The camera of a micro quadcopter needs a seat, 300 a year. Datum: rotor centre, x forward, z = 0 on the mounting faces. Those are three 2.6 mm posts with 1 mm pilots, 18.03 mm out: ahead, left and right. The owner's flight board later goes between posts and seat; its rubber grommets, 2.5 mm high when squeezed, then lift the seat by that much, and the same screws pass through them.

The camera is 20 wide, 14 high and 7 mm thick, weighs 4.5 g, and has a 10 mm lens barrel at its middle, with wires and buttons behind. It goes in from above and looks 10° up.

A roll hoop plugs in from above. Its plane passes through x = 4 at z = 0 and leans back 10°. Its two pegs are 2.4 mm wide, 24.5 mm apart, and reach from 2.3 mm behind that plane to 0.9 mm ahead. They end 1.3 mm up the plane, with 1 mm pilots 1.8 mm above their ends, open to the rear. Its crossbar lies 15.9 mm up.

Propellers of 20 mm radius turn about x = ±25.8, y = ±25.8. A finger may press down with 20 N just behind the camera.

The camera sets a tilted pocket of 20.3 × 14.3 × 7.3 mm, open at the top, with its floor 1.6 mm up so that the hoop's bar just clears the camera. The front wall is only 6.2 mm high, with an 11.4 mm notch for the lens. The back wall is taller and 1.3 mm thick for the finger load. It is waisted for the wires and has two windows for the buttons.

A block at each side holds a peg socket, 3.3 mm deep with 0.8 mm walls. A screw from behind draws the peg against the rear wall, which takes up the play.

Three 1.2 mm thick tabs sit on the posts. Two 0.8 mm struts and a gusset run to the front one, and ramped arms to the sides.

I print it in PA12 powder, underside down, so that the layers run along struts and arms. I estimate about 50 MPa in the corners behind the blocks under 20 N. That is at the material's limit and has to be tried.

The part in build123d (millimetres):

```python
"""Camera cradle."""

from math import cos, radians, sin, sqrt
from build123d import *

BOARD_SQUARE = 25.5  # hole pattern of a "whoop" flight board
CAMERA_W, CAMERA_H, CAMERA_T = 20, 14, 7  # body of the usual all-in-one camera
CAMERA_TILT = 10
POST_AT = BOARD_SQUARE / sqrt(2)
LEAD_IN = 0.3
WALL = 0.8
PLAY = 0.3  # in a plain sintered opening
SCREW_D = 1.2
HOOP_SCREW_L = 4
CLEAR_D = SCREW_D + PLAY
POST_D = 2.6
SIDE_TABS = (-90, 90)
TAB_D, TAB_H = 4.5, 1.2
HOOP_AT, POCKET_FRONT = 4, 3.1
POCKET_W, POCKET_H, POCKET_T = CAMERA_W + PLAY, CAMERA_H + PLAY, CAMERA_T + PLAY  # the owner's foam tape takes up the play
FLOOR_AT, FLOOR_BAR_AT = 1.6, 5.1
FLOOR_LEDGE_W = 1.2
FRONT_H, FRONT_CORNER_R, CHEEK_L = 6.2, 0.8, 1.5
APRON_H, APRON_T = 2, 0.2
LENS_W, LENS_SILL, LENS_CORNER_R = 11.4, 3, 1.5  # clears a lens barrel of 10
BACK_H, WINDOW_AT = 13.6, 10.5
BACK_W, BACK_RAIL_W, BACK_RAIL_H, BACK_WAIST_R = 13, 19, 1, 2.8
WINDOW_W, WINDOW_H, WINDOW_PITCH = 4.4, 2.2, 5.8
BACK_T, RIM_H = 1.3, 3
BLOCK_SPAN, BLOCK_H, BLOCK_CORNER_R = 28.7, 4.6, 0.8
SOCKET_DEPTH, HOOP_SCREW_AT = 3.3, 3.1
STRUT_ROOT, STRUT_END, STRUT_ROOT_H = (7, 9.9), (18.8, 1.4), 2.8
GUSSET_ROOT, GUSSET_H = 7.3, 3
SIDE_ARM_W, SIDE_ARM_ROOT = 3.2, (0.9, 3.6)
RAMP_ROOT, RAMP_END, RAMP_W, RAMP_H = (2.2, 13.7), (0.4, 16.6), 1.6, 3.6
HOOP_W = 1.9
HOOP_T = 1.8
HOOP_SPAN = 24
PEG_W, PEG_T, PEG_PLAY = 2 * SCREW_D, HOOP_SCREW_L - WALL, 0.2
PEG_SPAN, PEG_BACK = HOOP_SPAN - HOOP_W + PEG_W, HOOP_T / 2 - PEG_T
ON_EDGE = (Align.CENTER, Align.MIN)
ON_FACE = (Align.CENTER, Align.CENTER, Align.MIN)
CAMERA_PLANE = Plane((HOOP_AT, 0, 0), x_dir=(0, 1, 0), z_dir=(cos(radians(CAMERA_TILT)), 0, sin(radians(CAMERA_TILT))))


def polar(radius, angle):
    return Vector(radius * cos(radians(angle)), radius * sin(radians(angle)))


def nearest(corners, *points):
    """The corner that lies nearest to each point."""
    return [corners.sort_by_distance(Vector(point))[0] for point in points]


def socket(width, thickness, depth):
    """An opening for a prong that goes in along +z, with its lead-in."""
    with BuildPart() as room:
        with BuildSketch():
            Rectangle(width + 2 * LEAD_IN, thickness + 2 * LEAD_IN)
        with BuildSketch(Plane.XY.offset(LEAD_IN)):
            Rectangle(width, thickness)
        loft(ruled=True)
        extrude(faces().sort_by(Axis.Z)[-1], depth - LEAD_IN)
    return room.part


def tapered_rib(root, end, root_h, end_h, thickness):
    """An upright rib that tapers from one point to another."""
    run = end - root
    with BuildPart() as rib:
        with BuildSketch(Plane(root, x_dir=run, z_dir=run.cross(Vector(0, 0, 1)))):
            Polygon((0, 0), (run.length, 0), (run.length, end_h), (0, root_h), align=None)
        extrude(amount=thickness / 2, both=True)
    return rib.part


half = POCKET_W / 2 + WALL
back, underside, socket_t = POCKET_FRONT - POCKET_T, FLOOR_AT - WALL, PEG_T + PEG_PLAY
side_plane = Plane(CAMERA_PLANE.origin, x_dir=CAMERA_PLANE.z_dir, z_dir=(0, -1, 0))
mouth_plane = Plane(CAMERA_PLANE.origin, x_dir=(0, 1, 0), z_dir=-CAMERA_PLANE.y_dir).offset(-BLOCK_H)
with BuildPart() as cradle:
    # Blocks for the hoop's sockets
    with BuildSketch(mouth_plane):
        with Locations((0, PEG_BACK - WALL)):
            RectangleRounded(BLOCK_SPAN, socket_t + 2 * WALL, BLOCK_CORNER_R, align=ON_EDGE)
        Rectangle(POCKET_W, POCKET_W, mode=Mode.SUBTRACT)
    extrude(amount=SOCKET_DEPTH + WALL)

    # Front wall, with a notch for the lens
    with BuildSketch(CAMERA_PLANE.offset(POCKET_FRONT)):
        with Locations((0, -WALL)):
            Rectangle(2 * half, FRONT_H + WALL, align=ON_EDGE)
        with Locations((0, LENS_SILL)):
            RectangleRounded(LENS_W, FRONT_H, LENS_CORNER_R, align=ON_EDGE, mode=Mode.SUBTRACT)
        fillet(nearest(vertices(), (-LENS_W / 2, FRONT_H), (LENS_W / 2, FRONT_H)), FRONT_CORNER_R)
    extrude(amount=WALL)
    with BuildSketch(CAMERA_PLANE.offset(POCKET_FRONT + WALL)):
        with Locations((0, -WALL)):
            Rectangle(POCKET_W, APRON_H + WALL, align=ON_EDGE)
    extrude(amount=APRON_T)

    # Back wall, waisted for the camera's leads, with two windows for its buttons
    with BuildSketch(CAMERA_PLANE.offset(back)):
        with Locations((0, underside)):
            Rectangle(2 * half, RIM_H - underside, align=ON_EDGE)
            Rectangle(BACK_RAIL_W, BACK_H - underside, align=ON_EDGE)
        with Locations((0, RIM_H)), GridLocations(BACK_W + half, 0, 2, 1):
            RectangleRounded(half, BACK_H - BACK_RAIL_H - RIM_H, BACK_WAIST_R, align=ON_EDGE, mode=Mode.SUBTRACT)
        with Locations((0, WINDOW_AT)), GridLocations(WINDOW_PITCH, 0, 2, 1):
            RectangleRounded(WINDOW_W, WINDOW_H, WALL, mode=Mode.SUBTRACT)
    extrude(amount=-BACK_T)

    # Cheeks
    with BuildSketch(side_plane.offset(POCKET_W / 2), side_plane.offset(-half)):
        Polygon((back, underside), (POCKET_FRONT, -WALL), (POCKET_FRONT, FRONT_H), (POCKET_FRONT - CHEEK_L, FRONT_H),
                (POCKET_FRONT - CHEEK_L, RIM_H), (back, RIM_H), align=None)
        fillet(nearest(vertices(), (POCKET_FRONT - CHEEK_L, FRONT_H)), FRONT_CORNER_R)
    extrude(amount=WALL)
    corners = [CAMERA_PLANE.from_local_coords((side * half, FRONT_H / 2, POCKET_FRONT + WALL)) for side in (1, -1)]
    fillet(nearest(edges(), *corners), FRONT_CORNER_R - APRON_T)

    # The camera stands on a ledge at each cheek; two bars tie the walls together
    with BuildSketch(side_plane.offset(POCKET_W / 2 - FLOOR_LEDGE_W), side_plane.offset(-POCKET_W / 2)):
        Polygon((back, underside), (POCKET_FRONT, -WALL), (POCKET_FRONT, FLOOR_AT), (back, FLOOR_AT), align=None)
    extrude(amount=FLOOR_LEDGE_W)
    with BuildSketch(side_plane.offset(FLOOR_BAR_AT), side_plane.offset(-FLOOR_BAR_AT)):
        with Locations((back, underside)):
            Rectangle(POCKET_T, WALL, align=Align.MIN)
    extrude(amount=WALL / 2, both=True)

    # Arms to the side posts, each stiffened by a ramp
    with BuildSketch():
        rear, front = SIDE_ARM_ROOT
        Polygon((front, BLOCK_SPAN / 2 - WALL), (SIDE_ARM_W / 2, POST_AT - WALL), (-SIDE_ARM_W / 2, POST_AT - WALL), (rear, BLOCK_SPAN / 2 - WALL), align=None)
        mirror(about=Plane.XZ)
    extrude(amount=TAB_H, dir=(0, 0, 1))
    for side in (1, -1):
        add(tapered_rib(*[Vector(x, side * y) for x, y in (RAMP_ROOT, RAMP_END)], RAMP_H, TAB_H, RAMP_W))

    # Two struts and a gusset to the nose post
    for side in (1, -1):
        add(tapered_rib(*[Vector(x, side * y) for x, y in (STRUT_ROOT, STRUT_END)], STRUT_ROOT_H, WALL, WALL))
    add(tapered_rib(Vector(GUSSET_ROOT, 0), Vector(POST_AT - POST_D / 2, 0), GUSSET_H, WALL, WALL))
    split(bisect_by=Plane.XY)

    # The camera's room
    with BuildSketch(CAMERA_PLANE.offset(POCKET_FRONT)):
        with Locations((0, FLOOR_AT)):
            Rectangle(POCKET_W, POCKET_H, align=ON_EDGE)
    extrude(amount=-POCKET_T, mode=Mode.SUBTRACT)

    # Three tabs are screwed to the nose post and the side posts, through the grommets once a board is fitted
    with Locations(*[polar(POST_AT, angle) for angle in (0, *SIDE_TABS)]):
        Cylinder(TAB_D / 2, TAB_H, align=ON_FACE)
        Hole(CLEAR_D / 2, RAMP_H)

    # Sockets for the hoop; a screw draws each peg against the rear wall
    with Locations(mouth_plane), Locations((0, PEG_BACK + socket_t / 2)), GridLocations(PEG_SPAN, 0, 2, 1):
        add(socket(PEG_W + PEG_PLAY, socket_t, SOCKET_DEPTH), mode=Mode.SUBTRACT)
    with Locations(CAMERA_PLANE), Locations((0, HOOP_SCREW_AT, PEG_BACK)), GridLocations(PEG_SPAN, 0, 2, 1):
        Hole(CLEAR_D / 2, WALL)

result = cradle.part
```
